A crossed roller bearing with a split outer ring carries the output of a robot joint. This part must clamp that ring and keep coolant mist out. Datum: the bearing's outer face; heights go outward.

- Bearing outside Ø120. An O-ring lies in a corner groove of the housing, from Ø120 to Ø124, and needs a face to squeeze it.
- Housing: a Ø146 recess whose floor is level with the bearing's face and whose rim is at 8. Eight M5 threads on Ø132.
- A lip seal 90 × 104 × 6 sits from 0.5 to 6.5.
- Screw heads on the turning flange come down to 10.4.
- A plastic cover ring, bore Ø145.9, needs a 1 mm seat above the housing's rim.
- The joint's moment peaks at 459 N m.
- 2,000 a year.

If the ring touched bearing and housing together, tolerances would decide which one was clamped. So only a land out to Ø123.4 bears on the bearing. Outside it the face stands back 0.2 mm from the housing until the screws are tightened, so the bearing is clamped first. The land also covers the groove and squeezes the O-ring.

At 7 N m each M5 gives about 7 kN. A moment of 459 N m adds at most 4 × 459 / (8 × 0.132) = 1.7 kN at one screw. The screws pull outside the land and bend the ring, with only 3.6 mm of metal under their heads. They sit 6 mm outside the bearing's edge. Left free, the ring's rim, 12.9 mm outside that edge, would sink by 8 × 7000 × 6 / 2π × 62.5 × 12.9 / (71,000 × 1190) = 0.5 mm. So the 0.2 mm closes at about 2.7 kN per screw, and the housing takes nearly half of the rest. About 5 kN per screw stays on the bearing, against 1.7 kN from the moment, so it stays clamped. The bending is why the ring is 7075-T6, turned from bar.

The ring is 9 mm high: it fills the recess and stands out 1 mm to seat the cover ring, 1.4 mm short of the passing screw heads. The M5 heads are sunk. A lip 2 mm wide stops the seal from moving outward.

The part in CadQuery (millimetres):

```python
"""Large retainer. z = 0 is the bearing's outer face; outward is -z, so the brief's heights are negative here."""

import cadquery as cq

PORT_PLAY = 0.06
LEAD = 0.4  # lead-in chamfer
NIP = 0.2
CLEAR = 5.5
SEAT = (9.1, 5.2)  # counterbores
RING_SEAT = 1
EDGE = 0.3

flange = 73
roller = (80, 120, 16)
retainer_thick = 8
seal_size = (90, 104, 6)
cord = 1.5
screw_circle, screw_count = 66, 8

# Its land at z = 0 ends within the O-ring's groove, so that it bears on the roller bearing's outer ring alone. Holds the lip seal.
r = flange - PORT_PLAY
low = -retainer_thick - RING_SEAT
seal = seal_size[1] / 2
floor = -seal_size[2] - 0.5
land = roller[1] / 2 + 1.15 * cord

retainer = (
    cq.Workplane("XZ")
    .polyline([
        (r - EDGE, low),
        (r, low + EDGE),
        (r, -NIP - EDGE),
        (r - EDGE, -NIP),
        (land, -NIP),
        (land, 0),
        (seal + LEAD, 0),
        (seal, -LEAD),
        (seal, floor),
        (seal - 2, floor),
        (seal - 2, low + EDGE),
        (seal - 2 + EDGE, low),
    ])
    .close()
    .revolve(360, (0, 0), (0, 1))
)

# retainer screws
retainer = (
    retainer.copyWorkplane(cq.Workplane(cq.Plane((0, 0, low), (1, 0, 0), (0, 0, -1))))
    .polarArray(screw_circle, 180 / screw_count, 360, screw_count)
    .cboreHole(CLEAR, *SEAT)
)

result = retainer
```
